Inside a centrifuge's plastic lid, one structural part ties hinge and lock together and covers the rotor, radius 99.5 mm, in case it bursts. Please design it for 2,000 lids a year.

Measure from the rotor's axis and the part's underside, to which a plastic liner is glued. A Ø8 hinge rod runs across 137 mm behind and 12 mm up. Fixed arms, 3 mm thick, rise to it at ±133.5 mm, and 2.7 mm spring wires at ±110 mm, 144 mm behind. The lid swings 100° past them. Two steel strikers, 29 x 3 mm, pass down through the part at ±135 mm, 120 mm in front, and are joined to it for good, as are the steel hinge lugs. A window's rubber ring needs a Ø19.4 hole in the middle. Four M4-size screws hold the lid's cover at ±120 mm, 108 mm in front and 113 mm behind.

The cover leaves ±150.6 mm in width, and in height 26 mm at the hinge but only 11 mm at the front.

A pull on the locked lid puts 227 N on the strikers.

The part must be flat for the liner, weldable, and steel over the rotor. I take 1.5 mm DC01 sheet, laser-cut, bent, and powder-coated after welding so that the seams are covered too. At 2,000 a year this needs no press tool.

Both sides are turned up to stiffen the plate between lock and hinge. At the rear these flanges rise 18 mm above the plate, which leaves 3.2 mm of metal over the rod's Ø8.6 hole. Toward the front they fall to about 8 mm, because at full height they would break through the cover. Overall width is 300 mm.

The strikers' slots are 29.3 x 3.3 mm, close enough to locate them for welding. They lie 12 mm inside the flanges, where the plate is stiff. At the rear edge, open slots 4.5 mm wide let arms and spring wires pass as the lid swings.

Over the rotor the plate is whole but for the window's hole. Its strength in a burst is still to be tested.

CAD program (CadQuery, mm):

```python
"""Lid plate. The rotor's axis is x = y = 0, the front looks to -Y, and the underside lies at z = 221, not at 0."""

import math

import cadquery as cq

HALF = 155
SKIN = 1.5
PLATE = 2
CHEEK_X = 130
CHEEK_OUT = CHEEK_X + PLATE
HINGE_Y = 137
HINGE_Z = 233
ROD_D = 8
LID_FRONT = -164
LID_BACK = 150
LID_Z = 221
LID_PLATE_HALF = 150
WINDOW_D = 16
LID_SCREWS = [(s * 120, y) for y in (-108, 113) for s in (-1, 1)]
ARM_T = 3
ARM_X = CHEEK_OUT + ARM_T / 2
SPRING_X = 110
LOCK_X = 135
LOCK_Y = -120
LOCK_T = 3

x, front, rear, top = LID_PLATE_HALF - 2 * SKIN, LID_FRONT + 10, LID_BACK - 6.5, LID_Z + SKIN

plate = (
    cq.Workplane("XY", origin=(0, (front + rear) / 2, LID_Z))
    .rect(2 * x, rear - front)
    .extrude(SKIN)
    .edges("|Z and <Y")
    .fillet(3)
)

# a side flange, bent up at an inner radius of one thickness
c = math.sqrt(0.5)
flange = (
    cq.Workplane("XZ", origin=(x, -1, top))
    .moveTo(0, 0)
    .threePointArc((SKIN * c, SKIN * (1 - c)), (SKIN, SKIN))
    .lineTo(SKIN, 18)
    .lineTo(2 * SKIN, 18)
    .lineTo(2 * SKIN, SKIN)
    .threePointArc((2 * SKIN * c, SKIN - 2 * SKIN * c), (0, -SKIN))
    .close()
    .extrude(rear + 1, both=True)
)
body = plate.union(flange).union(flange.mirror("YZ"))

level = cq.Workplane("XY", origin=(0, 0, top))
arms = level.pushPoints([(s * ARM_X, rear) for s in (-1, 1)]).rect(ARM_T + 1.5, 63).extrude(-SKIN)
springs = level.pushPoints([(s * SPRING_X, rear) for s in (-1, 1)]).slot2D(14, 4.5, 90).extrude(-SKIN)
locks = level.pushPoints([(s * LOCK_X, LOCK_Y) for s in (-1, 1)]).rect(LOCK_T + 0.3, 29.3).extrude(-SKIN)
body = body.cut(arms).cut(springs).cut(locks)

# the side flanges fall with the lid's top
slope = (
    cq.Workplane("YZ")
    .polyline([(front, top + 8), (100, top + 18), (front, top + 19)])
    .close()
    .extrude(HALF, both=True)
)
rod = cq.Workplane("YZ").center(HINGE_Y, HINGE_Z).circle(ROD_D / 2 + 0.3).extrude(HALF, both=True)
body = body.cut(slope).cut(rod)

screws = level.pushPoints(LID_SCREWS).circle(4.5 / 2).extrude(-SKIN)
window = level.circle((WINDOW_D + 3.4) / 2).extrude(-SKIN)
result = body.cut(screws).cut(window)
```
